A floor robot's front caster swivels on this pin. Heights are above the floor, in mm.

The caster's acetal fork has a 3.95 bore from 29.6 to 34.2, and the pin turns with the fork. Below 29.6 the wheel leaves little room: stay above 28. The chassis has a 4.15 hole from 34.2 up to its boss's top at 42.65. There a DIN 6799 clip, size 3.2 and 0.6 thick, must hold the caster when the robot is lifted, with a little end play. Nothing else stands below 46.

In a collision with a sill, 34 N can push sideways at the wheel's axle, 14 above the floor. Expect damp and grit. We use 300,000 a year.

The sideways push decides the diameter. It acts 34.2 − 14 = 20.2 mm below the chassis' hole, so 34 N gives 690 N·mm. In a 4 mm pin that is about 110 MPa, which cold-headed C10C steel bears easily.

Heading from wire wastes almost no steel and suits 300,000 a year better than turning. It can't form the clip's groove, so that is cut in a second step, before plating. Zinc, 5 µm thick, protects the pin from damp.

The 4 mm shank presses into the fork's 3.95 bore. A head 6.6 mm across and 1 mm thick bears under the fork's roof, so the press fit alone doesn't carry the caster. The groove is 3.2 mm in diameter and runs from 42.95 to 43.6. The clip then sits 0.3 mm above the boss, and the caster swivels freely. The pin ends at 45, which leaves 1.4 mm of shank above the groove.

CAD program (OpenSCAD, mm):

```openscad
// Caster stem.

$fn = 96;

STEM_D = 4;
STEM_Z = [28.6, 45];
STEM_HEAD = [6.6, 1];
STEM_GROOVE = 43.15;

HEAD_ROUND = 0.3;
GROOVE_R = 1.6;
TIP_CHAMFER = 0.3;

low = STEM_Z[0];
high = STEM_Z[1];
head = STEM_HEAD[0];
thick = STEM_HEAD[1];
r = STEM_D / 2;

// Half section of the head, its outer corners round.
module head_section() {
    translate([0, low])
        hull() {
            square([r, thick]);
            for (y = [HEAD_ROUND, thick - HEAD_ROUND])
                translate([head / 2 - HEAD_ROUND, y])
                    circle(HEAD_ROUND);
        }
}

// Half section of the pin, with its groove and chamfered tip.
module pin_section() {
    polygon([
        [0, low],
        [r, low],
        [r, STEM_GROOVE - 0.2],
        [GROOVE_R, STEM_GROOVE - 0.2],
        [GROOVE_R, STEM_GROOVE + 0.45],
        [r, STEM_GROOVE + 0.45],
        [r, high - TIP_CHAMFER],
        [r - TIP_CHAMFER, high],
        [0, high]
    ]);
}

module stem() {
    rotate_extrude()
        union() {
            head_section();
            pin_section();
        }
}

stem();
```
